- Links the end bar of a welded gripper frame to the cross bar behind it.
- Both bars are aluminium, 38.1 mm high, parallel and level. Datum: the cross bar's flat outer face. The end bar's inner face is 372.85 mm away.
- Two links join each pair of bars, 125 mm either side of the gripper's centreline, at right angles to the bars.
- Their tops must lie flush with the bars, because one pair also carries a welded shelf with a 1.4 kg sensor.
- The end bar takes up to half the weight of a 40 kg blank, lifted at 3.2 m/s²: about 130 N per link.
- The frame is swung through half turns, so mass counts.
- 96 a year.

The link has to bridge 372.85 mm between two flat faces, flush on top, and weld to aluminium. A square tube of 38.1 mm in 6061-T6 does all three: it is as high as the bars and gives the shelf a flat seat.

Taken as a cantilever, which is harsher than the truth, 130 N x 373 mm on a section modulus of about 4,770 mm³ gives 10 MPa. Even the softened metal beside a weld bears that many times over. The 3.175 mm wall is chosen for sound welding rather than strength, and the tie still weighs only 0.45 kg.

Both ends are sawn square to the full gap, so the tie fills it when it is tacked between the bars. The edges are broken by hand. It needs no holes and no other machining.

The model, in build123d:

```python
"""Outer tie."""

from collections import namedtuple
from math import atan, atan2, cos, degrees, hypot, radians, sin, tan
from build123d import *

T19 = 19.05
EDGE_BREAK = 0.3  # cut edges are dressed by hand, milled outlines by the chamfer mill
FLANGE_Z = 1414
TUBE, TUBE_WALL, TUBE_R, POST_W = 38.1, 3.175, 1, 50.8
FRAME_W, FRAME_D, FRAME_TOP = 1130, 1350, 1185
FRAME_X = (FRAME_W - TUBE) / 2
FRAME_Y = (FRAME_D - TUBE) / 2
POST_X = 125
POST_Y = 245
HUB_Z = FLANGE_Z - T19
TRAY_BAR_L = 940
STRUT_SLOPE, STRUT_Z, BRACE_X, BRACE_Z = 32, 1362, 425, 1174
Tube = namedtuple("Tube", "length width start end", defaults=(TUBE, (0, 0), (0, 0)))  # each end has a mitre and a bevel
BRACE_RUN = Vector(BRACE_X - POST_X, FRAME_Y - POST_Y - TUBE, BRACE_Z - STRUT_Z)
BRACE_SLOPE = degrees(atan2(-BRACE_RUN.Z, hypot(BRACE_RUN.X, BRACE_RUN.Y)))
BRACE_MITRE = degrees(atan(BRACE_RUN.X / BRACE_RUN.Y / cos(radians(BRACE_SLOPE))))
TUBES = {
    "Frame end": Tube(2 * FRAME_X, TUBE, (45, 0), (-45, 0)), "Frame side": Tube(2 * FRAME_Y, TUBE, (45, 0), (-45, 0)),
    "Cross bar": Tube(2 * FRAME_X - TUBE), "Outer tie": Tube(FRAME_Y - POST_Y - TUBE), "Inner tie": Tube(2 * POST_Y - TUBE),
    "Post": Tube(HUB_Z - FRAME_TOP, POST_W), "Tray bar": Tube(TRAY_BAR_L),
    "Strut": Tube((STRUT_Z - FRAME_TOP) / sin(radians(STRUT_SLOPE)), TUBE, (-STRUT_SLOPE, 0), (90 - STRUT_SLOPE, 0)),
    "Right brace": Tube(BRACE_RUN.length, TUBE, (-BRACE_MITRE, -BRACE_SLOPE), (-BRACE_MITRE, -BRACE_SLOPE)),
    "Left brace": Tube(BRACE_RUN.length, TUBE, (BRACE_MITRE, -BRACE_SLOPE), (BRACE_MITRE, -BRACE_SLOPE)),
}
name = "Outer tie"

cut = TUBES[name]
with BuildPart() as part:
    with BuildSketch(Plane.YZ.offset(-2 * TUBE)):
        RectangleRounded(cut.width, TUBE, TUBE_R)
        Rectangle(cut.width - 2 * TUBE_WALL, TUBE - 2 * TUBE_WALL, mode=Mode.SUBTRACT)
    extrude(amount=cut.length + 4 * TUBE)
    for x, (mitre, bevel), keep in ((0, cut.start, Keep.TOP), (cut.length, cut.end, Keep.BOTTOM)):
        split(bisect_by=Plane((x, 0, 0), z_dir=(1, -tan(radians(mitre)), -tan(radians(bevel)))), keep=keep)
    if not any(cut.start + cut.end):  # slanted ends lie under a weld all round
        chamfer(part.edges().filter_by(Plane.YZ), EDGE_BREAK)

result = part.part
```
